- Carries trim weights under the bow of an underwater vehicle, so that crews can change them from below.
- Datum: the fore face of an upright aluminium frame plate, 16 mm thick. The bracket stands on this face.
- Two M8 studs, 110 mm apart across the vehicle, hang down 27 mm ahead of the datum and reach 84 mm below the bracket.
- The weights are bars 170 x 30 mm, centred on the studs, and are drawn up against the bracket's underside. A full stack weighs 2.7 kg.
- Foam begins 49 mm ahead of the datum.
- Load: the stack's weight in air, with shocks of 5 g on deck.
- Sea water; the frame has zinc anodes.
- 40 a year.

A full stack at 5 g pulls 2.7 x 9.81 x 5 = 132 N, 27 mm out from the frame: 3.6 N m. A plain block carries that, so I saw it from 6061-T6 flat bar, 170 x 44 x 16 mm, and drill it in a jig. The alloy matches the frame and shares its anodes.

At 44 mm deep it backs the weights' full width, which ends 42 mm from the frame, and still clears the foam by 5 mm. The 16 mm thickness gives each M8 stud a thread two diameters long.

Two M6 countersunk screws come through the frame into the rear edge, with 19 mm of engagement. With the lower edge as pivot and the screws 8 mm above it, each takes about 225 N. They stand 60 mm apart, 25 mm inboard of the studs, so the holes don't meet.

CAD program (build123d, mm):

```python
"""Trim bracket: x ahead, with the frame's fore face at x = -22; y to port from the starboard end; z up from mid-thickness."""

import math
from functools import cache
from typing import NamedTuple
from build123d import *

FRAME_T = 16
FORE_FRAME_Y = 752
TRANSOM_Y = 2412
STERN_Y = TRANSOM_Y + FRAME_T
TRIM_L = 170
TRIM_X = 335
TRIM_Y = 725
TRIM_ZS = (90, 32)
TRIM_STUD_PITCH = 110
BRACKET_W = 44
X, Y, Z = Vector(1, 0, 0), Vector(0, 1, 0), Vector(0, 0, 1)
SIDES = (1, -1)  # port, starboard
COARSE = {3: 0.5, 4: 0.7, 5: 0.8, 6: 1, 8: 1.25, 10: 1.5, 12: 1.75}
CLEARANCE = {3: 3.4, 4: 4.5, 5: 5.5, 6: 6.6, 8: 9, 10: 11, 12: 13.5}
SUNK = "ISO10642"
SHOULDER = "ISO7379"
LOW_SHOULDER = "DIN923"
SHOULDERS = {(SHOULDER, 6): (8, 11, 13, 5.5), (LOW_SHOULDER, 6): (8, 9, 13, 3.1)}
PIN_PLAY = 0.4


def spot(place, point):
    return (place * Pos(Vector(point))).position


def heading(place, way):
    return spot(place, way) - place.position


def facing(origin, z_dir, x_dir=None):
    return Plane(origin=origin, x_dir=x_dir, z_dir=z_dir).location


class Bore(NamedTuple):
    """A drilled hole. A blind one ends in the drill's point; a thread is drawn at its major diameter."""

    at: Vector
    along: Vector
    d: float
    depth: float
    blind: bool = False
    tap: float = 0
    tap_depth: float = 0
    pitch: float = 0
    countersink: float = 0
    reamed: bool = False


def tapped(at, along, d, length, through=0, pitch=0):
    """A thread of that length, in a blind hole or in one through so much material."""
    step = pitch or COARSE[d]
    return Bore(Vector(at), Vector(along), round(d - step + 0.01, 1), through or length + 3 * step, not through, d, length, pitch)


class Screws(NamedTuple):
    """Like screws, each at a point of the clamped piece's outer face, with the way that it goes in."""

    standard: str
    d: int
    length: float
    grip: float
    seats: list

    @property
    def shoulder(self):
        return SHOULDERS.get((self.standard, self.d))

    @property
    def name(self):
        return f"{self.standard} shoulder screw {self.shoulder[0]} x {self.grip:g}, M{self.d}" if self.shoulder else f"{self.standard} M{self.d}x{self.length}"

    def on(self, *places):
        return self._replace(seats=[(spot(place, at), heading(place, way)) for place in places for at, way in self.seats])

    def within(self, place):
        return self.on(place.inverse())

    def where(self, test):
        return self._replace(seats=[(at, way) for at, way in self.seats if test(at)])

    def clear(self, depth=0):
        countersink = 2.24 * self.d if self.standard == SUNK else 0
        d = self.shoulder[0] + PIN_PLAY if self.shoulder else CLEARANCE[self.d]
        return [Bore(at, way, d, depth or self.grip, countersink=countersink) for at, way in self.seats]

    def threads(self, through=0):
        length = math.ceil(self.length - self.grip + 1.5 * COARSE[self.d])
        return [tapped(at + way * self.grip, way, self.d, min(length, through) if through > length + 6 else through or length, through) for at, way in self.seats]


def screws(standard, d, length, grip, way, points):
    return Screws(standard, d, length, grip, [(Vector(point), Vector(way)) for point in points])


@cache
def cutter(d, depth, blind, tap, tap_depth, countersink):
    r, mouth, run_out = d / 2, (countersink or tap or d) / 2, 0 if blind else 1
    points = [(0, -1), (mouth, -1)]
    if countersink:
        points += [(mouth, 0), (r, mouth - r)]
    if tap and tap_depth >= depth:
        r = mouth
    elif tap:
        points += [(mouth, tap_depth), (r, tap_depth)]
    points += [(r, depth + run_out), (0, depth + run_out + blind * r / math.tan(math.radians(59)))]
    with BuildPart() as part:
        with BuildSketch(Plane.XZ):
            Polygon(*points, align=None)
        revolve(axis=Axis.Z)
    return part.part


def drill(bores):
    """Cuts the holes from the piece that is being built."""
    add([facing(b.at, b.along) * cutter(b.d, b.depth, b.blind, b.tap, b.tap_depth, b.countersink) for b in bores], mode=Mode.SUBTRACT)


TRIMS = [facing((side * TRIM_X, y, z), way, X) for y, z, way in zip((TRIM_Y, STERN_Y), TRIM_ZS, (-Z, Y)) for side in SIDES]
TRIM_STUDS = [Pos(side * TRIM_STUD_PITCH / 2, 0, 0) for side in SIDES]
ATHWART = Pos(-TRIM_L / 2, 0, 0) * Rot(0, 0, -90)
BRACKETS = [Pos(side * TRIM_X, FORE_FRAME_Y - BRACKET_W / 2, TRIM_ZS[0] + FRAME_T / 2) * ATHWART for side in SIDES]
BRACKET_SCREWS = screws(SUNK, 6, 35, FRAME_T, X, [(-BRACKET_W / 2 - FRAME_T, TRIM_L / 2 + y, 0) for y in (-30, 30)])


def stud_holes(piece, *trims):
    """The tapped holes for those stations' studs, in the piece that stands there."""
    places = [piece.inverse() * trim * stud for trim in trims for stud in TRIM_STUDS]
    return [tapped(place.position, heading(place, -Z), 8, FRAME_T, FRAME_T) for place in places]


BRACKET_BORES = BRACKET_SCREWS.threads() + stud_holes(BRACKETS[0], TRIMS[0])
width = BRACKET_W
length = TRIM_L
height = FRAME_T
bores = BRACKET_BORES

with BuildPart() as part:
    Box(width, length, height, align=(Align.CENTER, Align.MIN, Align.CENTER))
    drill(bores)

result = part.part
```
